We need an insulating layer between a steel tray and the live underside of a 54 V circuit board. Measure x from the tray's centre line and y from the panel front.

The tray is 357 mm wide and flat from y = 3.3 to its end at y = 350. The board above it starts at y = 2.6. Chassis guides hold the outer 3 mm of each side edge. Lever tails sweep the tray near both sides as far back as y = 31; they and their stop rivets stay outside x = ±149.9. Backing plates under the board leave 1.27 mm above the tray, and two screw heads leave 1.14 mm.

Fourteen standoffs of 4.2 mm diameter rise from the tray at (±168, 38), (±168, 213.5), (±168, 314), (-100.5, 341), (2, 341), (104.5, 341), (-103, 214.5), (1, 177.5), (168, 95), (44, 60) and (-168, 73).

Cover as much of the tray as these allow. It must not feed a fire. 10,000 a year.

The layer has to insulate, lie flat and stay out of moving parts. I choose flame-retardant (V0) polycarbonate film, 0.25 mm thick, which leaves about 1 mm of air under the backing plates and 0.9 mm under the screw heads. It is stuck to the tray.

The sheet is 350 × 313 mm without the tongue at its front. Its sides stop 3.5 mm inside the tray edges, clear of the guides. It runs from y = 33, 2 mm behind the lever tails, to y = 346, 4 mm short of the tray's end.

A rectangle alone would miss the cover asked for: between the levers the tray would lie bare from y = 3.3 to y = 33, under the live board. So the film has a tongue there, 290 mm wide on the centre line and reaching forward to y = 5, which clears the stop rivets by 4.9 mm. The top flange of the tray's front wall overhangs the tongue as far back as y = 23, so the film goes in tongue first and is then laid down.

Fourteen 6 mm holes clear the standoffs by 0.9 mm all round, so the film can be laid by hand without riding up on one. The holes nearest the front and rear edges keep a 2 mm web. Corners are rounded to 3 mm.

The outline is plain, without folds or slits, so a steel-rule die cuts it in one stroke.

CAD program (FreeCAD, mm):

```python
"""Film."""

import FreeCAD as App
import Part
from FreeCAD import Vector

FILM_T, FILM, FILM_Y = 0.25, (350, 313), 189.5
TONGUE, TONGUE_Y = (290, 28), 19  # covers the tray between the levers
BOSS_AT = (-168, 73)
MOUNTS = [(x, y) for x in (-168, 168) for y in (38, 213.5, 314)] + [(-100.5, 341), (2, 341), (104.5, 341), (-103, 214.5), (1, 177.5), (168, 95), (44, 60)]

tongue = Part.makeBox(*TONGUE, FILM_T, Vector(-TONGUE[0] / 2, TONGUE_Y - TONGUE[1] / 2, 0))
film = Part.makeBox(*FILM, FILM_T, Vector(-FILM[0] / 2, FILM_Y - FILM[1] / 2, 0))
film = film.fuse(tongue).removeSplitter()
film = film.makeFillet(3, [e for e in film.Edges if e.BoundBox.ZLength > FILM_T / 2])
holes = [Part.makeCylinder(3, FILM_T, Vector(x, y, 0)) for x, y in MOUNTS + [BOSS_AT]]

result = film.cut(holes)
Part.show(result)
```
